- Function: one of a pair of cheeks that hold the foot of a swing bolt on a pressure tank's side.
- Datum: the tank's axis and the deck's top face.
- Tank: 204 across, only 2 mm thick.
- Below is a seat ring with its top at 3. Above is the rim, underside at 80 and radius 114.
- Bolt: M10, its eye 12 wide and 20 across, on a 10 mm pin at radius 124 and height 30. It must swing outward between the cheeks.
- Load: 2.7 kN a bolt from tank pressure, up to 4 kN when tightened; half on each cheek.
- Wet with resin and solvent at times.
- 3,200 a year.

The bolt pulls 22 mm outside the shell. A short ear would put that moment straight into a 2 mm wall, so each cheek runs on as a rib from the seat to the rim, 77 mm high, and is welded to all three.

At 2 kN the moment is 2,000 × 22.2 = 44 N m. Along the rib's root the bending stress is 44,400 / (4 × 77² / 6) = 11 MPa. It is highest where the ear leaves the rib, 11 mm from the pin and 41 high: 22,000 / (4 × 41² / 6) = 20 MPa. Pin pressure is 2,000 / (10 × 4) = 50 MPa. Plate 4 mm thick is therefore enough.

Round the pin the ear reaches 12 mm outward and 14 mm up. Above that the rib narrows to 11 mm and ends at radius 113, just inside the rim's edge. The pair stands 13 apart, 1 mm more than the eye.

It is flat 304, the same steel as the tank, so it welds without a change of metal. At 3,200 a year a plain laser profile with one hole suits: no bends, no left or right hand.

CAD program (OpenSCAD, mm):

```openscad
// Tank lug. A rib from the seat to the rim, so that the bolt's pull doesn't bend the shell.
//
// The origin is on the pin's axis, 124 from the tank's axis and 30 above the deck; x points away from the tank, y up, z through the plate.

$fn = 96;

TANK_D = 204;
TANK_HIGH = 80;
RIM_D = 228;
SWING_R = 124;
SWING_Z = 30;
SWING_PIN = 10;
LUG_T = 4;
LUG_H = 44;
LUG_GAP = 13;
SEAT_T = 3;
eps = 0.01;

root = sqrt(pow(TANK_D / 2, 2) - pow(LUG_GAP / 2, 2)) - SWING_R;
rib = RIM_D / 2 - 1 - SWING_R;

function xy(p) = [p[0], p[1]];
function unit(v) = v / norm(v);

// The arc of radius r that rounds corner p, between its neighbours a and b.
function arc(a, p, b, r) =
    let (
        u = unit(a - p),
        v = unit(b - p),
        half = acos(u * v) / 2,
        centre = p + unit(u + v) * r / sin(half),
        start = p + u * r / tan(half) - centre,
        from = atan2(start[1], start[0]),
        sweep = (cross(u, v) < 0 ? 1 : -1) * (180 - 2 * half),
        n = ceil($fn * abs(sweep) / 360)
    )
    [for (i = [0 : n]) centre + r * [cos(from + sweep * i / n), sin(from + sweep * i / n)]];

// A closed figure; a third number rounds that corner.
module outline(points) {
    n = len(points);
    polygon([
        for (i = [0 : n - 1])
            let (p = points[i])
            each len(p) > 2
                ? arc(xy(points[(i + n - 1) % n]), xy(p), xy(points[(i + 1) % n]), p[2])
                : [p]
    ]);
}

module lug() {
    difference() {
        linear_extrude(LUG_T)
            outline([
                [root, SEAT_T - SWING_Z],
                [-2, SEAT_T - SWING_Z],
                [12, -8, 6],
                [12, LUG_H - SWING_Z, 10],
                [rib, LUG_H - SWING_Z, 4],
                [rib, TANK_HIGH - SWING_Z],
                [root, TANK_HIGH - SWING_Z]
            ]);
        translate([0, 0, -eps])
            cylinder(d = SWING_PIN, h = LUG_T + 2 * eps);
    }
}

lug();
```
